- Lets a bare hand lift the lid off a boiling kettle.
- Sits on an 8 mm round steel rod, bent to a bridge. Datum: the middle of its straight bar, on the rod's axis.
- The bar's corners lie 57.5 mm either side, bent to 16 mm radius on the axis. From there the legs run down and outward at 68° to the horizontal.
- Each leg is straight until 29.6 mm from its corner, measured along the leg, then bends toward the lid.
- The lid's top is 36.5 mm below the datum. Fingers need 25 mm under the grip.
- Load: a lid of about 1 kg, lifted with wet hands. Steam at 100 °C.
- It must not turn or slide on the rod.
- Needed: 10,000 a year.

Steam and a hot rod rule out soft vinyl. Silicone bears about 200 °C, and injected over the primed rod it bonds, so it can't turn or slide.

The grip covers the bar, both bends and 22 mm of each leg, measured from the corner. That leaves 7.6 mm of bare straight rod at each end for the mould to shut on.

In the middle the section is an oval, 19 mm wide and 17.7 mm high, to fill the hand. It tapers to about 13 by 12.5 mm at the ends. Four scallops, 18 mm apart and 1.5 mm deep, seat the fingers underneath; 3.2 mm of silicone remains over the rod at their deepest. The gap to the lid is 28 mm at the middle.

The mould parts in the plane of the bent rod. The scallops lie across that plane, so both halves draw straight off.

The part in CadQuery (millimetres):

```python
"""Lid grip, drawn about the datum with its bar along x and its legs toward -y: up is +y."""

from math import cos, pi, radians, sin, tan
import cadquery as cq

CROWN_Z = 417
CROWN_SLOPE = 3
ROD = 8
ROD_BEND = 16
LID_BAR_Z, LID_SPAN, LID_LEG_ANGLE, LID_GRIP_LEG = 453, 115, 68, 22
GRIP_MIDDLE, GRIP_END = (8.7, 9, 9.5), (6, 6.3, 6.5)  # inward, outward and sideways of the rod's axis
GRIP_TAPER = (0.6, 1.1), (0, 0.8), (0.3, 1.1)  # the part of the way from middle to end over which each of these falls
FINGER, SCALLOP, GRIP_SECTIONS = 18, 1.5, 41  # pitch and depth of the four scallops


def crown(r):
    """Height of the lid's upper face at the radius r."""
    return CROWN_Z - r * tan(radians(CROWN_SLOPE))


def bent(shoulder, end, radius):
    """The centre line of a rod from end to end over both shoulders, bent at each with the radius."""
    setback = radius * tan(radians(LID_LEG_ANGLE) / 2)
    top = shoulder - cq.Vector(setback, 0)
    low = shoulder + (end - shoulder).normalized() * setback
    return (
        cq.Workplane("XY")
        .moveTo(-end.x, end.y)
        .lineTo(-low.x, low.y)
        .tangentArcPoint((-top.x, top.y), relative=False)
        .lineTo(top.x, top.y)
        .tangentArcPoint((low.x, low.y), relative=False)
        .lineTo(end.x, end.y)
        .wire()
        .val()
    )


def rod(path, d):
    start = cq.Plane(origin=path.positionAt(0), normal=path.tangentAt(0))
    return cq.Workplane(start).circle(d / 2).sweep(path)


def lid_handle_points():
    """Shoulder and knee of the rod's axis on +x."""
    slope, leg = radians(CROWN_SLOPE), radians(LID_LEG_ANGLE)
    axis = lambda x: crown(x) + ROD / 2 / cos(slope) - LID_BAR_Z
    knee = LID_SPAN / 2 - axis(LID_SPAN / 2) / (tan(leg) - tan(slope))
    return cq.Vector(LID_SPAN / 2, 0), cq.Vector(knee, axis(knee))


def ease(at, start, end):
    """Rises smoothly from 0 at start to 1 at end."""
    return sin(pi / 2 * min(max((at - start) / (end - start), 0), 1)) ** 2


shoulder, knee = lid_handle_points()
path = bent(shoulder, shoulder + (knee - shoulder).normalized() * LID_GRIP_LEG, ROD_BEND)

sections = []
for k in range(GRIP_SECTIONS):
    at = k / (GRIP_SECTIONS - 1)
    inward, outward, sideways = (
        a + (b - a) * ease(abs(2 * at - 1), *span)
        for a, b, span in zip(GRIP_MIDDLE, GRIP_END, GRIP_TAPER)
    )
    fingers = abs(at - 0.5) * path.Length() / FINGER
    inward -= SCALLOP * sin(pi * min(fingers, 2)) ** 2
    plane = cq.Plane(origin=path.positionAt(at), xDir=(0, 0, -1), normal=path.tangentAt(at))
    sections.append(
        cq.Workplane(plane)
        .center(0, (outward - inward) / 2)
        .ellipse(sideways, (outward + inward) / 2)
        .val()
    )

grip = cq.Workplane(obj=cq.Solid.makeLoft(sections))
result = grip.cut(rod(bent(shoulder, knee, ROD_BEND), ROD))
```
